Design the housing at the root of a spreading robot finger. It joins the finger to the palm and holds its worm stage. 900 a year.

Origin on the bend pin; x along it, y to the back, z to the tip.
- Bend shaft: 3 mm, in bushes of 4 mm outside with 0.5 mm flanges. Finger hub 7.9 mm wide, 30-tooth wheel of 15 mm pitch diameter.
- Worm: parallel to z at y = 10.5. Upper bush 4 mm; below z = -6.2 a 9 × 4 mm thrust bearing, then an M10 × 0.5 adjuster, 4.2 mm long.
- Strut: 3 mm wide, on a 2 mm pin at y/z -5.5/-2.5.
- Spread axis: parallel to y at z = -15, between faces at y = -5.1 and 20. A 2 mm lever and 0.2 mm washers share that space. The housing turns on 3 mm pins pressed into it at front and back. A 2 mm dowel beside the front one keys the lever, at x = -4 or 4 depending on the finger.
- Motor: face 3 mm below the spread axis at y = 10.5; the housing rocks 15° against it.
- Angle sensor: on x = 6, M1.6 screw at y/z 0/-9.9.

Loads: 320 N along the worm, 430 N at peak; 61 N on the finger, 25 mm up; 1.4 N m about the spread axis, held by the lever. Width limit 12.6 mm, the room inside the finger's sleeve.

Worm and wheel need true centres, so all the bearing seats belong in one rigid piece. I mill it from 7075-T6 and ream the seats to H6, each within 0.01 mm of its place. The aluminium stays bare.

The case is 12 mm wide. The worm's 9 mm bore leaves 1.5 mm at each side, and the adjuster's thread 1 mm. That bore is closed towards the back and holds the grease. In front of it a 9 mm wide pocket takes the hub between the bush flanges, with a sump below the wheel.

Two legs reach down to the spread axis. They stand 14.8 mm apart, with the worm's coupling between them. The rear leg ends 2.6 mm below the axis, 0.4 mm above the motor's face, and slopes away at 17.5° so that it can rock 15°. The front leg has dowel holes for the lever.

The strut runs in a 3.2 mm slot between two 2.4 mm cheeks, which support its pin at both ends.

CAD program (CadQuery, mm):

```python
"""Finger gear case. Its rear leg is relieved, to rock over the motor's face."""

import math
import cadquery as cq

FINGER_Y = -7
SPREAD_DROP = 15  # spread axis under the root axis
LEAD = 0.3  # lead-in chamfer
SMALL_LEAD = 0.15  # the same on pin holes in thin walls
PIN = 2
SHAFT = 3
SHIM = 0.2
MODULE = 0.5
WORM_D = 6
FINGER_TEETH = 30
FINGER_CENTRES = (WORM_D + MODULE * FINGER_TEETH) / 2
THRUST_BEARING = (4, 9, 4, 1.2)  # F4-9M: bore, outside, height, thickness of a washer
ADJUSTER_D = 10
ADJUSTER_THREAD = 2.2
FINE_PITCH = 0.5
CASE_HALF, CASE_TOP, CASE_BEHIND, CASE_ROUND = 6, 7.2, 5.4, 2
WORM_BORE, BORE_TOP, BASE_FOOT = 9, 5.2, -10.5
BEND_FOOT = BASE_FOOT - THRUST_BEARING[2]
POCKET_HALF, POCKET_FRONT, POCKET_BEFORE, POCKET_FLOOR, SUMP_HALF, SUMP_FLOOR = 4.5, -3.6, 3.5, -7.5, 3.3, -8.5
LARGE_CORNER, CORNER, SMALL_CORNER = 3.1, 1.6, 1.1  # inside corners left by the 6, 3 and 2 mm cutters
BUSH_D = 4
SENSOR_REACH = 9.9
ROOT_ANCHOR = (-5.5, -2.5)  # first strut's pin in the bright fork
STRUT_SLOT = 1.6
FORK_HALF, FORK_BACK, FORK_FLOOR, FORK_RELIEF, FORK_FOOT = 4, -4.6, -4.8, -1.3, -7.7
LEG_GAP, LEG_END, LEG_EYE, LEG_RELIEF = (1.5, 16.3), 3, 2.6, 17.5  # legs of the gear case
LEG_FLOAT = 0.015  # each way along the spread axis; the two shims that bear the grip are picked for it, and to centre the worm's coupling on the motor
SLIDE = 0.2  # the fork's relief starts this far behind FORK_BACK
LEVER_DOWEL = 4
LEVER_THICK = 2
FRAME_FRONT = 13
BRIDGE_BACK = -12.1


def turned(point, angle):
    c, s = math.cos(math.radians(angle)), math.sin(math.radians(angle))
    return point[0] * c - point[1] * s, point[0] * s + point[1] * c


def box(x0, x1, y0, y1, floor, r=0):
    """A pocket's room from its floor to the top of the case, with round upright corners."""
    room = cq.Workplane("XY", origin=((x0 + x1) / 2, (y0 + y1) / 2, floor)).box(
        x1 - x0, y1 - y0, CASE_TOP - floor, centered=(True, True, False)
    )
    return room.edges("|Z").fillet(r) if r else room


def leg_hole(x, d, start, end, lead):
    """A hole along y at the height of the spread axis, with a 90 degree chamfer at the mouth."""
    r = d / 2
    return (
        cq.Workplane("XY", origin=(x, 0, -SPREAD_DROP))
        .polyline([(0, start), (r + lead, start), (r, start + math.copysign(lead, end - start)), (r, end), (0, end)])
        .close()
        .revolve(360, (0, 0), (0, 1))
    )


LEG_FRONT, LEG_BACK = BRIDGE_BACK - FINGER_Y + SHIM + LEG_FLOAT + LEVER_THICK, FRAME_FRONT - FINGER_Y - SHIM - LEG_FLOAT

# The finger's root: worm stage, bright strut fork, and two legs
bottom = -SPREAD_DROP - LEG_END
rear = FINGER_CENTRES + CASE_BEHIND
anchor_y, anchor_z = ROOT_ANCHOR
eye = 2  # radius round the anchor
fork_y, fork_z = FORK_BACK - anchor_y, -6 - anchor_z
tangent = math.atan2(fork_z, fork_y) - math.acos(eye / math.hypot(fork_y, fork_z))
case = (
    cq.Workplane("YZ")
    .moveTo(LEG_FRONT, bottom)
    .lineTo(LEG_BACK, bottom)
    .lineTo(LEG_BACK, -7.2)
    .lineTo(rear, -7.2)
    .lineTo(rear, CASE_TOP)
    .lineTo(-1, CASE_TOP)
    .lineTo(-3.9, anchor_z + eye)
    .lineTo(anchor_y, anchor_z + eye)
    .threePointArc(
        (anchor_y - eye, anchor_z),
        (anchor_y + eye * math.cos(tangent), anchor_z + eye * math.sin(tangent)),
    )
    .lineTo(FORK_BACK, -6)
    .lineTo(FORK_BACK, -9.5)
    .lineTo(LEG_FRONT, -11.2)
    .close()
    .extrude(CASE_HALF, both=True)
)
for y, z, r in (
    (LEG_BACK, -7.2, CORNER),
    (rear, -7.2, CORNER),
    (rear, CASE_TOP, CASE_ROUND),
    (-1, CASE_TOP, 3),
    (-3.9, anchor_z + eye, SMALL_CORNER),
    (FORK_BACK, -6, CORNER),
):
    case = case.edges(cq.selectors.NearestToPointSelector((0, y, z))).fillet(r)

# The gap between the legs
case = case.cut(
    cq.Workplane("YZ")
    .moveTo(LEG_GAP[0], bottom)
    .lineTo(LEG_GAP[1], bottom)
    .lineTo(LEG_GAP[1], BEND_FOOT)
    .lineTo(LEG_GAP[0], BEND_FOOT)
    .close()
    .extrude(CASE_HALF, both=True)
)

# The room for a bend wheel and its core, with a sump of grease that the teeth dip into
for half, corner, floor in ((POCKET_HALF, CORNER, POCKET_FLOOR), (SUMP_HALF, LARGE_CORNER, SUMP_FLOOR)):
    case = case.cut(box(-half, half, POCKET_FRONT, FINGER_CENTRES - POCKET_BEFORE, floor, corner))

# The bright strut fork
case = case.cut(box(-POCKET_HALF, POCKET_HALF, FORK_BACK + SLIDE, 0, FORK_RELIEF, CORNER))
case = case.cut(box(-STRUT_SLOT, STRUT_SLOT, -10, 0, FORK_FLOOR))
for x in (FORK_HALF, -FORK_HALF - CASE_HALF):
    case = case.cut(box(x, x + CASE_HALF, -12, FORK_BACK, FORK_FOOT, CORNER))

# The closed bore that holds the worm and its grease, the seat of its upper bush, and the adjuster's thread
for d, end in (
    (WORM_BORE, BORE_TOP),
    (BUSH_D, 2 * CASE_TOP),
    (ADJUSTER_D, BEND_FOOT + ADJUSTER_THREAD + 2 * FINE_PITCH),
):
    case = case.cut(
        cq.Workplane("XY", origin=(0, FINGER_CENTRES, BEND_FOOT)).circle(d / 2).extrude(end - BEND_FOOT)
    )

# The seats of the two bushes, the thread for the potentiometer, and the strut's pin
for (y, z), d, depth in (
    ((0, 0), BUSH_D, 2 * CASE_HALF),
    ((0, -SENSOR_REACH), 1.6, 3.6),
    (ROOT_ANCHOR, PIN, 2 * CASE_HALF),
):
    case = case.cut(cq.Workplane("YZ", origin=(CASE_HALF, y, z)).circle(d / 2).extrude(-depth))

# The rear leg's relief
reach, rise = turned((2 * CASE_HALF, -LEG_EYE), LEG_RELIEF)
touch_x, touch_z = turned((0, -LEG_EYE), LEG_RELIEF)
relief = (
    cq.Workplane("XZ", origin=(0, LEG_BACK, -SPREAD_DROP))
    .moveTo(-reach, -LEG_END)
    .lineTo(reach, -LEG_END)
    .lineTo(reach, rise)
    .lineTo(touch_x, touch_z)
    .threePointArc((0, -LEG_EYE), (-touch_x, touch_z))
    .lineTo(-reach, rise)
    .close()
    .extrude(LEG_BACK - LEG_GAP[1])
)
case = case.cut(relief)

# The spread shaft and the lever's dowels
case = case.cut(leg_hole(0, SHAFT, LEG_FRONT, LEG_GAP[0] + 1, LEAD))
case = case.cut(leg_hole(0, SHAFT, LEG_BACK, LEG_GAP[1], LEAD))
for side in (-1, 1):
    case = case.cut(leg_hole(side * LEVER_DOWEL, PIN, LEG_FRONT, LEG_GAP[0], SMALL_LEAD))

result = case
```
